- Core of a small wheel that rolls a hand-pushed box along a wall.
- Tyre: a rubber ring of 6 mm round cord, 17.5 mm inside diameter. It must stay on without glue and come off for replacement. The finished wheel is about 30 mm across.
- Bearing: a plastic sleeve, 8 mm outside and 8 mm long, pressed into the middle.
- Side room: 9.3 mm between two brass washers, 14.3 mm across, which it may rub on.
- Load: about 90 N if one wheel carries the rear of the full box alone.
- Compound, grit and water; no grease.
- Two per box, 4,000 a year.

Acetal runs on brass without grease and takes up little water. The hub is turned from rod: the tyre's groove is an undercut that would need a split mould, and 4,000 a year hardly pays for one.

The groove follows the 6 mm cord. Its floor is 18.3 mm across, so the 17.5 mm ring is stretched by about 5% and grips by itself. The hub is 21 mm across, which makes the groove 1.35 mm deep. That holds the ring sideways and still lets it be rolled off, and the cord stands well clear of the rim.

The width of 9 mm leaves 0.3 mm of end play between the washers and about 2 mm of land on each side of the groove. The 8 mm bore runs right through for the sleeve, with 5 mm of wall under the groove. One outer edge has a 0.5 mm chamfer.

The part in OpenSCAD (millimetres):

```openscad
// Hub.

$fn = 96;

BUSH_OD = 8;
HUB_D = 21;
HUB_W = 9;
TYRE_D = 29.5;
TYRE_CORD = 6;
TYRE_STRETCH = 0.4;
CHAMFER = 0.5;

module groove() {
    translate([(TYRE_D - TYRE_CORD) / 2 + TYRE_STRETCH, HUB_W / 2])
        circle(d = TYRE_CORD);
}

module hub() {
    rotate_extrude()
        difference() {
            polygon([
                [BUSH_OD / 2, 0],
                [HUB_D / 2, 0],
                [HUB_D / 2, HUB_W - CHAMFER],
                [HUB_D / 2 - CHAMFER, HUB_W],
                [BUSH_OD / 2, HUB_W]
            ]);
            groove();
        }
}

hub();
```
